We need a grip for a focus wheel that is worked by one fingertip, often cold, wet or gloved. The wheel's plastic rim tapers from 34.2 diameter at the front to 33.8 at the back over 20.5 mm. A flange of 36.5 diameter closes the front end; the back is open. The binocular's bodies pass 21 mm from the wheel's axis, and nothing may rub. Normal turning takes a few newtons at the rim; forced against a stop, the wheel sees 0.6 N m. Sunlight and skin grease are daily conditions. Yearly need: 50,000.

EPDM stands sun and weather and grips when wet. Oils and fats swell and soften it, though, and this tyre meets skin grease daily. The rubber is therefore black chloroprene, which stands weather and skin grease. The tyre is a compression-moulded band, glued on the rim.

Its outside is 38.2 mm, 1.9 mm short of the bodies. Forced to the stop, the finger pushes with 0.6 / 0.0191 = 31 N, so the surface needs teeth and not just friction. Nine ridges run round it, 0.7 mm high, and 48 V-grooves cross them. The result is rows of small pyramids about 2.1 by 2.5 mm that bite in both directions.

The band below the teeth is 1.3 to 1.5 mm thick. That is thin enough to stretch off the core, and the 0.7 mm ridges are shallow enough to pull out of the mould. Even the bottom of the tread is just above the flange, so the finger meets rubber first.

The model, in CadQuery:

```python
"""Tyre. Black chloroprene band with rows of small pyramids, about the wheel's middle."""

import cadquery as cq

WHEEL_W = 22
FLANGE_W = 1.5
RIM_D = 34
TYRE_D, TREAD, TREAD_ROWS, TREAD_RINGS = 38.2, 0.7, 48, 9


def profile(*points):
    """Half section of a round piece, from (radius, z) corners."""
    return cq.Workplane("XZ").polyline(points).close()


front, back, r = FLANGE_W - WHEEL_W / 2, WHEEL_W / 2, TYRE_D / 2
pitch = (back - front - 2) / TREAD_RINGS
ridges = [(r - TREAD * (1 - k % 2), front + 1 + k * pitch / 2) for k in range(2 * TREAD_RINGS + 1)]
band = profile(
    (RIM_D / 2 + 0.1, front), (r - TREAD, front), *ridges, (r - TREAD, back), (RIM_D / 2 - 0.1, back)
).revolve(360, (0, 0, 0), (0, 1, 0))

notches = (
    cq.Sketch()
    .parray(r - TREAD + 0.1, 0, 360, TREAD_ROWS)
    .polygon([(0, 0), (TREAD, -1.1), (TREAD, 1.1), (0, 0)])
    .reset()
)
grooves = cq.Workplane("XY", origin=(0, 0, front)).placeSketch(notches).extrude(WHEEL_W)

result = band.cut(grooves)
```
